An air cylinder moves a table through this link, pushing with 188 N and pulling with 158 N. Taking the rod's axis as datum, the rod ends in a phosphor bronze coupler with a neck of 12 mm diameter between two 18 mm flanges 4.4 mm apart. The table's flat rear end reaches from 22.5 to 42.5 mm above the axis and has M5 threads at x = ±10, 32.5 mm up. The cylinder lies in front of this end and pushes the table rearward; the neck sits directly behind the end. The link has to be dropped over the coupler from above, and must leave it a little play so that rod and table needn't line up exactly. Track rails stand at x = ±20, and cross-ties lie 17 mm below the axis. One is fitted to each of 100 machines a year.

The job needs one flat plate with a slot open at the bottom. It is laser-cut from 4 mm stainless 304, which stands up to the coupler's rubbing without a coating that could wear off.

The slot is 13 mm wide, which gives the neck 1 mm of play across; the 4 mm plate has 0.4 mm between the flanges. Chamfers of 1 mm at the mouth help it over the neck. The tines reach 9 mm below the axis, as far as the flanges do. At 34 mm wide, the plate clears each rail by 3 mm.

Pushing is the worse case, because it pulls the plate off the table's end and bends it at the screws. There 188 × 32.5 = 6,110 N·mm acts on 34 − 11 = 23 mm of width. At 4 mm thick that is 100 MPa, about half the yield strength.

The part in FreeCAD (millimetres):

```python
"""Drive fork. The rod's axis is its origin."""

import FreeCAD as App
import Part
from FreeCAD import Vector

SIDES = (-1, 1)
CLEAR = {2.5: 2.9, 3: 3.4, 4: 4.5, 5: 5.5}
PLATE_R = 3
CELL = 20
FOOT_H = 40
DECK = FOOT_H + CELL
RAIL_H = 40
WHEEL_Z = DECK + RAIL_H - CELL / 2
BEARING_W = 5
SHIM = (8, 5.1, 1)
SPACER_H = 6
CARRIAGE_T = 3
HUB = BEARING_W + SHIM[2] / 2
CARRIAGE_Z = WHEEL_Z + HUB + SPACER_H
TABLE_Z = CARRIAGE_Z + CARRIAGE_T
TABLE_TOP = TABLE_Z + CELL
FORK_W, FORK_T, FORK_SLOT, FORK_TINE = 34, 4, 13, 9
SHUTTLE_H = 22
SHUTTLE_Z = DECK + SHUTTLE_H

plate = Part.makeBox(FORK_W, TABLE_TOP - SHUTTLE_Z + FORK_TINE, FORK_T, Vector(-FORK_W / 2, -FORK_TINE, 0))
plate = plate.makeFillet(PLATE_R, [e for e in plate.Edges if e.BoundBox.ZLength > FORK_T / 2])

# slot, open at the tips of the tines, with a 1 mm chamfer at its mouth
r = FORK_SLOT / 2
left = Part.makePolygon([Vector(-r - 1, -FORK_TINE, 0), Vector(-r, -FORK_TINE + 1, 0), Vector(-r, 0, 0)])
end = Part.Arc(Vector(-r, 0, 0), Vector(0, r, 0), Vector(r, 0, 0)).toShape()
right = Part.makePolygon([
    Vector(r, 0, 0),
    Vector(r, -FORK_TINE + 1, 0),
    Vector(r + 1, -FORK_TINE, 0),
    Vector(-r - 1, -FORK_TINE, 0),
])
slot = Part.Face(Part.Wire(left.Edges + [end] + right.Edges)).extrude(Vector(0, 0, FORK_T))

fork = plate.cut(slot)
for s in SIDES:
    fork = fork.cut(Part.makeCylinder(CLEAR[5] / 2, FORK_T, Vector(s * CELL / 2, TABLE_Z + CELL / 2 - SHUTTLE_Z, 0)))

result = fork.removeSplitter()
Part.show(result)
```
